Datum: the roof's underside, z 0; y runs toward the tail from the craft's centre.

- Roof between a quadcopter's battery and the circuit board above it.
- Four posts at (±16, ±18): 2.9 mm spigots with shoulders at z -1.1. Soft grommets press down round the spigots at z 1 and hold the roof. They are silicone of 20 Shore A, with a neck 4 mm across and 2.4 mm long below the board.
- Solder tails on the board end at z 1.9.
- Cell: pouch type, 25 mm wide, y -13 to 30, top at z -1.3. It slides in from the tail, warms up and may swell by 1.3 mm.
- The battery door's 2 mm pivot pins lie in open-topped cradles at x ±14.5, y 21.6, with their tops at z -9.4. They must not lift out, though a push on the door may raise each with 5 N.
- No fasteners of its own.
- 100,000 a year.

The posts and grommets already clamp whatever lies between them, so the tray needs no screws. It is a 1 mm plate in ABS with four bosses that drop over the spigots and rest on the shoulders. Their 3.1 mm holes leave 0.2 mm of play.

Six windows, each 11.5 x 12.4 mm, let the cell's heat out and save weight. The bars between them are 1.8 mm wide. Ribs 3 mm deep stiffen the long sides, outside the cell's width. The rear edge is bevelled underneath, so the cell does not catch as it slides in.

The same moulding keeps the door's pins down, without separate retainers. Two legs reach to 0.1 mm above them. At its thinnest a leg is 1 x 1.6 mm and 9.3 mm long. As a free-ended column it buckles at about π² x 2,200 x 0.133 / (4 x 9.3²) = 8 N, against 5 N.

The legs are strong enough, but the grommets alone would not hold the tray down firmly enough to use them. They are rubber of about 0.7 MPa, and a grommet's neck, 6 mm² in section, gives 1 mm under about 0.7 x 6 / 2.4 = 1.8 N. The door's push puts 5 x 39.6 / 36 = 5.5 N on each rear boss. Under rubber alone the tray would rise 0.9 mm onto the solder tails and lift the board, and the pins would rise with it.

So the two rear bosses are cemented to their spigots, which are ABS too, over the full 2.1 mm of each hole. The ABS cement is a bodied one, which fills the play. That joint is about π x 2.9 x 2.1 = 19 mm² and carries 5.5 / 19 = 0.3 MPa in shear, where ABS cement holds several. The door can't be taken off afterwards.

CAD program (build123d, mm):

```python
"""Battery tray."""

import math
from functools import cache
from build123d import *

QUARTERS = [(-1, -1), (1, -1), (1, 1), (-1, 1)]  # signs of x and y for the four posts
DRAFT = 0.6  # degrees, on bosses, ribs and legs; the holes are straight
SLOPE = math.tan(math.radians(DRAFT))
BELLY = 40
PLAY = 0.2  # of moulded pegs, pilots and slots
BAY_HALF = 13.3
RAIL_TOP = 42.1
HATCH_FRONT = 20.5
CELL_L = 43
CELL_T = 8
CELL_FRONT = -13
CELL_SWELL = 1.3
CELL_END, TRAY_HEIGHT, TRAY_T = CELL_FRONT + CELL_L, RAIL_TOP + CELL_T + CELL_SWELL, 1
DOOR_PIN_D = 2
HINGE_Y, HINGE_Z = HATCH_FRONT + (DOOR_PIN_D + PLAY) / 2, BELLY + DOOR_PIN_D / 2
BOARD_W = 40
BOARD_L = 44
BOARD_CORNER = 4
BOARD_SCREWS = [(sx * (BOARD_W / 2 - BOARD_CORNER), sy * (BOARD_L / 2 - BOARD_CORNER)) for sx, sy in QUARTERS]
SPIGOT_D = 2.9
TRAY_BOSS = 1.1
GROMMET_D = 5.4


def flat(points, plane, radius=0):
    """A polygon on a plane, with rounded corners if a radius is given."""
    with BuildSketch(plane) as sketch:
        Polygon(*points, align=None)
        if radius:
            fillet(sketch.vertices(), radius)
    return sketch.sketch


BOTTOM = (Align.CENTER, Align.CENTER, Align.MIN)


def post(d, end, root, slope=SLOPE):
    """An upright boss or core pin, d across at its free end and wider toward its root."""
    wide = d + 2 * slope * abs(root - end)
    with BuildPart() as solid:
        with Locations((0, 0, min(end, root))):
            if slope:
                Cone(*((d / 2, wide / 2) if end < root else (wide / 2, d / 2)), abs(root - end), align=BOTTOM)
            else:
                Cylinder(d / 2, abs(root - end), align=BOTTOM)
    return solid.part


def pin(d, z0, z1):
    """A plain upright cylinder between two heights."""
    return post(d, z0, z1, 0)


def rib(xs, ys, end, root, radius=0):
    """An upright rib or core, over xs and ys at its free end and wider toward its root."""
    (x0, x1), (y0, y1) = sorted(xs), sorted(ys)
    with BuildPart() as solid:
        loft([flat([(x0 - g, y0 - g), (x1 + g, y0 - g), (x1 + g, y1 + g), (x0 - g, y1 + g)], Plane.XY.offset(z), radius and radius + g)
              for z, g in ((end, 0), (root, SLOPE * abs(root - end)))], ruled=True)
    return solid.part


def span(middle, size):
    return middle - size / 2, middle + size / 2


def place(shape, *places, mode=Mode.ADD):
    """Adds a feature to the part that is being built, at each of the places."""
    with Locations(*(places or [(0, 0, 0)])):
        add(shape, mode=mode)


def cut(shape, *places):
    place(shape, *places, mode=Mode.SUBTRACT)


def across(points, xs):
    """A prism along x between xs, from its outline in y and z."""
    with BuildPart() as solid:
        extrude(flat(points, Plane.YZ.offset(min(xs))), abs(xs[1] - xs[0]), dir=(1, 0, 0))
    return solid.part


@cache
def make_battery_tray():
    """The vented roof of the battery bay, with its underside on z = 0; the board's grommets press it onto the shoulders of the posts."""
    (x, y), end = BOARD_SCREWS[2], CELL_END - 3
    with BuildPart() as tray:
        with BuildSketch():
            with Locations((0, (end - y - 1) / 2)):
                Rectangle(2 * (BAY_HALF + TRAY_T) + PLAY, end + y + 1)
                with GridLocations(BAY_HALF, 14.2, 2, 3):
                    RectangleRounded(BAY_HALF - 1.8, 12.4, 1.5, mode=Mode.SUBTRACT)
            with Locations(*BOARD_SCREWS):
                RectangleRounded(GROMMET_D, GROMMET_D, 2)
            with Locations((-x + 1.5, HINGE_Y - 0.5), (x - 1.5, HINGE_Y - 0.5)):
                Rectangle(2.4, 3.6)
        extrude(amount=TRAY_T)
        cut(across([(end - 1.2, 0), (end, 0), (end, TRAY_T / 2)], span(0, 2 * x)))  # lead-in for the cell
        place(rib(span(0, TRAY_T), span(0, 2 * y - 8), -3, 0.2), *[(side * (BAY_HALF + TRAY_T / 2), 0) for side in (-1, 1)])
        place(post(SPIGOT_D + PLAY + 2 * TRAY_T, -TRAY_BOSS, 0.2), *BOARD_SCREWS)
        cut(pin(SPIGOT_D + PLAY, -TRAY_BOSS - 1, TRAY_T + 1), *BOARD_SCREWS)  # the rear two are cemented to their spigots, against the door's push
        # Two legs keep the door's pins in their cradles
        place(rib(span(0, TRAY_T), span(HINGE_Y, DOOR_PIN_D - 0.4), HINGE_Z + DOOR_PIN_D / 2 + 0.1 - TRAY_HEIGHT, 0.2), (-x + 1.5, 0), (x - 1.5, 0))
    return tray.part


result = make_battery_tray()
```
